Under each motor of a drone, an aluminium pod houses a speed controller that gives off about 5 W, and this part closes the pod from below and has to carry that heat into the rotor's wash. The pod's recess is 71 x 38 mm and 1.9 mm deep, with corners of 11.5 mm radius at the nose and 3.5 mm at the back; from the motor's axis, with x toward the nose, the recess begins at x = -43.5 and its M2.5 threads lie at x = -39.5, y = ±15 and x = 20.5, y = ±13. The controller, 46 x 25 mm with a flat heat spreader below, is centred at x = -10 and has M2.5 threads 15 mm either side of that; damp from wet grass must be able to run out, nothing may stand above the recess's edge except screw heads, and 900 are needed a year.

A plastic cover would trap the heat, so the lid is itself the heat sink: a flat aluminium plate with the controller's spreader screwed to its inner face. Heat then leaves through the plate's outer side, about 71 x 38 mm, and through the pod's rim.

At 1.9 mm the lid would fill the recess flush, but aluminium sheet isn't stocked in that thickness, and the usual 2 mm would stand 0.1 mm above the recess's edge. The lid is therefore 1.5 mm thick, a stock size, and lies 0.4 mm below the edge. The outline keeps 0.15 mm of play all round, so the lid drops in without fitting. All openings go straight through, so one laser cut makes the part, with no milling.

Four 2.7 mm holes meet the pod's threads and two meet the controller's. Two cross slots, 18 x 3.5 mm, lie at x = -38 and x = 18, just beyond the controller's ends, where they drain the pod without taking metal from under the spreader.

The part in FreeCAD (millimetres):

```python
"""Pod lid."""

import FreeCAD as App
import Part
from FreeCAD import Vector

M25_CLEAR = 2.7
POD_BACK = -45
POD_NOSE = 29
POD_W = 41
POD_NOSE_R = 13
POD_BACK_R = 5
POD_RIM = 1.5
LID_SCREWS = [(x, side * y) for x, y in ((-39.5, 15), (20.5, 13)) for side in (-1, 1)]
LID_T, LID_PLAY, LID_DRAINS = 1.5, 0.15, (-38, 18)
ESC_X = -10
ESC_SCREWS = (-15, 15)

Z = Vector(0, 0, 1)


def pod_outline(inset=0):
    back, nose = POD_BACK + inset, POD_NOSE - inset
    y = POD_W / 2 - inset
    nose_r, back_r = POD_NOSE_R - inset, POD_BACK_R - inset
    return Part.Face(Part.Wire([
        Part.makeLine(Vector(back + back_r, -y, 0), Vector(nose - nose_r, -y, 0)),
        Part.makeCircle(nose_r, Vector(nose - nose_r, -y + nose_r, 0), Z, 270, 360),
        Part.makeLine(Vector(nose, -y + nose_r, 0), Vector(nose, y - nose_r, 0)),
        Part.makeCircle(nose_r, Vector(nose - nose_r, y - nose_r, 0), Z, 0, 90),
        Part.makeLine(Vector(nose - nose_r, y, 0), Vector(back + back_r, y, 0)),
        Part.makeCircle(back_r, Vector(back + back_r, y - back_r, 0), Z, 90, 180),
        Part.makeLine(Vector(back, y - back_r, 0), Vector(back, -y + back_r, 0)),
        Part.makeCircle(back_r, Vector(back + back_r, -y + back_r, 0), Z, 180, 270),
    ]))


def drain_slot(x, length, width):
    r = width / 2
    y = length / 2 - r
    return Part.Face(Part.Wire([
        Part.makeLine(Vector(x + r, -y, 0), Vector(x + r, y, 0)),
        Part.makeCircle(r, Vector(x, y, 0), Z, 0, 180),
        Part.makeLine(Vector(x - r, y, 0), Vector(x - r, -y, 0)),
        Part.makeCircle(r, Vector(x, -y, 0), Z, 180, 360),
    ]))


outline = pod_outline(POD_RIM + LID_PLAY)
lid = outline.extrude(Vector(0, 0, LID_T))

cutters = [
    Part.makeCylinder(M25_CLEAR / 2, LID_T, Vector(x, y, 0))
    for x, y in LID_SCREWS + [(ESC_X + x, 0) for x in ESC_SCREWS]
]
cutters += [drain_slot(x, 18, 3.5).extrude(Vector(0, 0, LID_T)) for x in LID_DRAINS]
lid = lid.cut(cutters)

result = lid
Part.show(result)
```
